A built-up motor rotor that turns at 24,000 rpm must be balanced to G1, which allows 0.4 g mm per kilogram. This part provides the rear correction plane. It goes on the shaft after the rotor core; one a motor, 2,000 a year.

Measure from the rotor core's rear end face, along the shaft axis:

- 0 to 16 mm: shaft seat, steel, 30.04 mm across. The part sits against the core.
- 0 to 8 mm: a copper end ring, bore 37 mm, outside 49.2 mm. Do not touch it.
- From 18 mm: the stationary bearing seat.

The rotor later goes through a 50 mm bore, so stay within 49.4 mm across.

The correction weights are M3 x 4 set screws of about 0.15 g. The balancing operator must be able to put them in from outside, at various angles, and none may come out at speed.

The correction weights need a rim beyond the copper end ring, while the part grips the shaft inside it. So it has two diameters: a 35 mm hub, 9 mm long, that clears the end ring by 1 mm a side, and a 46 mm disc, 6 mm thick, that stands 1 mm behind it.

- **Weights:** eight radial M3 holes, one every 45°. A screw's middle lies 21 mm from the axis, so it shifts 0.15 x 21 = 3 g mm. The thread is 4.8 mm deep, so a 4 mm screw goes in flush with the rim.
- **Screws at speed:** each pulls outward with 0.00015 x 2,513² x 0.021 = 20 N, little for an M3 thread. But a flush screw is clamped against nothing and could work its way out, so each is fixed with threadlocker.
- **Fit:** the 30 mm bore is 0.04 mm tight and needs no key or grub screw, which would add unbalance. The stretch costs at most 210,000 x 0.04 / 30 = 280 MPa, which C45 bears.
- **Length:** 15 mm, leaving 3 mm to the bearing seat.

It is a plain turned part with drilled and tapped holes.

CAD program (FreeCAD, mm):

```python
"""Balance ring. z = 0 is the disc's face away from the rotor core; the hub's end, at z = 15, sits against the core."""

import FreeCAD as App
import Part
from FreeCAD import Vector

CORE_DRILL = {3: 2.5, 4: 3.3, 5: 4.2}
TAPPED = {3: (4.8, 5.6), 4: (9.5, 11), 5: (14, 16.5)}  # depth of thread and of drill
ROTOR_BORE = 30
BALANCE_D = 46
BALANCE_T = 6
BALANCE_HUB = 35
BALANCE_L = 15
TRIM_HOLES = 8
TRIM_SCREW = 3


def rims(shape, places):
    """The circular edges at the given places (diameter, z)."""
    return [
        e for e in shape.Edges
        if isinstance(e.Curve, Part.Circle)
        and any(abs(2 * e.Curve.Radius - d) < 1e-4 and abs(e.Curve.Center.z - z) < 1e-4 for d, z in places)
    ]


def tapped(size):
    """A blind tapped hole from z = 0 down: thread, the rest of the drilled hole and its point."""
    thread, drill = TAPPED[size]
    core = CORE_DRILL[size]
    point = 0.18 * core
    # the thread runs 1 mm past z = 0 to clear the round outside
    hole = Part.makeCylinder(size / 2, thread + 1, Vector(0, 0, -thread))
    return hole.multiFuse([
        Part.makeCylinder(core / 2, drill - thread, Vector(0, 0, -drill)),
        Part.makeCone(0, core / 2, point, Vector(0, 0, -drill - point)),
    ])


TRIM_PLACES = [
    App.Placement(Vector(0, 0, 0), App.Rotation(Vector(0, 0, 1), 360 / TRIM_HOLES * k))
    * App.Placement(Vector(BALANCE_D / 2, 0, BALANCE_T / 2), App.Rotation(Vector(0, 1, 0), 90))
    for k in range(TRIM_HOLES)
]

bore = ROTOR_BORE

collar = Part.makeCylinder(BALANCE_D / 2, BALANCE_T)
collar = collar.fuse(Part.makeCylinder(BALANCE_HUB / 2, BALANCE_L - BALANCE_T, Vector(0, 0, BALANCE_T)))
collar = collar.cut(Part.makeCylinder(bore / 2, BALANCE_L + 2, Vector(0, 0, -1))).removeSplitter()

collar = collar.makeChamfer(0.5, rims(collar, [(BALANCE_D, 0), (BALANCE_D, BALANCE_T), (bore, 0), (bore, BALANCE_L)]))
collar = collar.makeChamfer(0.3, rims(collar, [(BALANCE_HUB, BALANCE_L)]))

collar = collar.cut([tapped(TRIM_SCREW).transformed(place.toMatrix()) for place in TRIM_PLACES])

result = collar
Part.show(result)
```
